The foam bumper at the front of a driverless truck is bonded to a carrier, so that it can be changed as a unit. The carrier also backs the sensing tube that stops the truck on contact.

- Heights are from the ground, widths from the centreline.
- Behind it is a flat steel wall, 770 mm wide, from 45 to 240 mm high. It has M6 threads at ±110 and ±330 mm, 220 mm high.
- The foam touches the carrier in two strips: up to 62 mm high, and from 188 to 200 mm.
- The 20 mm sensing tube lies against it at 148 mm and needs a hard, smooth face. From 379 mm either side of the centreline it bends back, and runs on into the side bumpers.
- The screws must be reachable with the foam in place.
- The hood hangs in front of the wall from 200 mm up, 6 mm away at the nearest. It can be taken off.
- Wet floor cleaning splashes it. 40 a year.

The wall behind is flat and carries all the force, so the carrier only has to be a smooth face that adhesive holds on. A 2 mm sheet of DC01 does that. It's laser-cut, stays flat without any bend, and is zinc plated against the splashes.

The sheet is as wide as the wall, 770 mm, and reaches from 50 to 235 mm. That leaves 5 mm of wall at top and bottom. The foam's lower strip gets 12 mm of bonding height, and so does the upper one.

The top 35 mm stand above the foam. Four 6.6 mm holes there, at 220 mm, take the M6 screws, so with the hood off the bumper comes off without cutting the bond. The sensing tube is enclosed between foam and sheet, so its leads must be unplugged first; it then slides forward out of the side bumpers with the unit. The screws need button heads: at 3.3 mm, they and the sheet take up 5.3 of the 6 mm under the hood. No screw head lies behind the foam, and the sensing tube rests on plain sheet from one of its bends to the other. But the bends begin 6 mm short of the sheet's ends, where sharp edges would press into the tube. So the front edge of both ends is rounded to 1 mm before plating.

The model, in OpenSCAD:

```openscad
// Front backing, drawn lying flat: x is the width from the centreline, y the height from the ground.

$fn = 96;

BACKING_T = 2;
BACKING_Z = 50;
BACKING_TOP = 235;
BACKING_SCREW_Z = 220;
FRONT_SCREWS = [-330, -110, 110, 330];
FRONT_HALF = 385;
CLEAR_M6 = 6.6;
END_R = 1;
eps = 0.01;

// The section across the width: x by thickness.
module section() {
    hull() {
        for (side = [-1, 1])
            translate([side * (FRONT_HALF - END_R), END_R])
                circle(r = END_R);
        translate([-FRONT_HALF, END_R])
            square([2 * FRONT_HALF, BACKING_T - END_R]);
    }
}

module holes(points, d) {
    for (p = points)
        translate([p[0], p[1], -eps])
            cylinder(d = d, h = BACKING_T + 2 * eps);
}

difference() {
    // the front face is on z = 0, and the tube bends back over its ends
    translate([0, BACKING_TOP, 0])
        rotate([90, 0, 0])
            linear_extrude(height = BACKING_TOP - BACKING_Z)
                section();
    holes([for (y = FRONT_SCREWS) [y, BACKING_SCREW_Z]], CLEAR_M6);
}
```
